A mains-powered benchtop pump is driven by a motor through one pair of spur gears in a closed, greased case. This part is the small gear on the motor's shaft. Distances run forward from the motor's mounting face.

- Motor shaft: 7.98 mm across, ends at 14 mm, with a 2.5 mm cross hole at 8 mm. A 25 mm spigot on the motor stands out to 2 mm.
- Mating wheel: 102 teeth, module 0.6, 20° pressure angle. Its axis is 35.7 mm from the motor's, and its rim lies from 27 to 35 mm.
- Room: the case's front wall is at 36.8 mm. The motor is fitted with this part already on it, through a 25 mm hole, while the wheel is in place.
- Load: 0.23 N m continuously at 3,600 rpm, in either direction.
- Surroundings: 0 to 40 °C outside the case.
- Quantity: 2,000 a year.

The centre distance fixes the tooth count: 2 × 35.7 / 0.6 = 119, less the wheel's 102, leaves 17.

Their root circle is 8.7 mm across. Over the 8 mm bore that would leave a wall of 0.35 mm, so the teeth stand on solid metal ahead of the shaft. They overlap the 8 mm rim by 1 mm at each side. Tooth force is 230 / 5.1 = 45 N, which bends a tooth at about 45 / (8 × 0.6 × 0.3) = 31 MPa.

The part is turned from 42CrMo4 bar and hobbed. An 8.4 mm neck, below the root circle, lets the hob run out before the hub. The teeth are induction hardened, since each meshes six times as often as a wheel tooth.

The 12 mm hub passes the 25 mm hole. A 2.5 mm cross hole takes a spring pin for the torque. Retaining compound fills the 0.02 mm of play, so the overhung gear cannot rock.

The part in build123d (millimetres):

```python
"""Pinion. Solid teeth, a neck for the hob to run out, and a hub on the motor's shaft.

Z runs back toward the motor from the front end of the teeth, which lies 36 mm ahead of the motor's mounting face.
"""

from math import acos, cos, degrees, pi, radians, sin, tan
from build123d import *

MODULE = 0.6
PINION_TEETH = 17
BACKLASH = 0.04
MOTOR_SHAFT = 8
PINION_W = 10
PINION_NECK_D = 8.4
PINION_HUB_Z = 18.5
PINION_HUB_D = 12
PINION_L = 33.5
PINION_BORE_L = 12
PINION_PIN = 2.5
PINION_PIN_Z = 28


def polar(r, angle):
    return r * cos(radians(angle)), r * sin(radians(angle))


def turned(*outline):
    """A round body about Z, from its (radius, z) outline."""
    with BuildPart() as body:
        with BuildSketch(Plane.XZ):
            Polygon(*outline, align=None)
        revolve(axis=Axis.Z)
    return body.part


def drilled(d, depth):
    """The room that a 140 degree drill leaves below z = 0."""
    return turned((0, 0), (0, -depth - d / 2 * tan(radians(20))), (d / 2, -depth), (d / 2, 0))


def gear(teeth):
    """Involute teeth of 20 degrees, the first one on +X."""
    pitch_r = MODULE * teeth / 2
    base_r, root_r, tip_r = pitch_r * cos(radians(20)), pitch_r - 1.25 * MODULE, pitch_r + MODULE
    involute = lambda r: tan(acos(base_r / r)) - acos(base_r / r)
    half = lambda r: degrees((pi * MODULE / 2 - BACKLASH) / (2 * pitch_r) + involute(pitch_r) - involute(max(r, base_r)))
    with BuildSketch() as outline:
        with BuildLine():
            for k in range(teeth):
                at = lambda r, side, n=k: polar(r, 360 * n / teeth + side * half(r))
                ThreePointArc(*(at(r, -1) for r in (root_r, pitch_r, tip_r)))
                Line(at(tip_r, -1), at(tip_r, 1))
                ThreePointArc(*(at(r, 1) for r in (tip_r, pitch_r, root_r)))
                Line(at(root_r, 1), at(root_r, -1, k + 1))
        make_face()
    return outline.sketch


with BuildPart() as pinion:
    extrude(gear(PINION_TEETH), PINION_W, dir=(0, 0, 1))
    neck, hub = PINION_NECK_D / 2, PINION_HUB_D / 2
    add(turned((0, PINION_W), (neck, PINION_W), (neck, PINION_HUB_Z - hub + neck), (hub, PINION_HUB_Z), (hub, PINION_L), (0, PINION_L)))
    with Locations((0, 0, PINION_L)):
        add(drilled(MOTOR_SHAFT - 0.2, PINION_BORE_L + 0.6), mode=Mode.SUBTRACT)
        Hole(MOTOR_SHAFT / 2, PINION_BORE_L)
    with Locations(Location((0, 0, PINION_PIN_Z), (0, 90, 0))):
        Hole(PINION_PIN / 2)

result = pinion.part
```
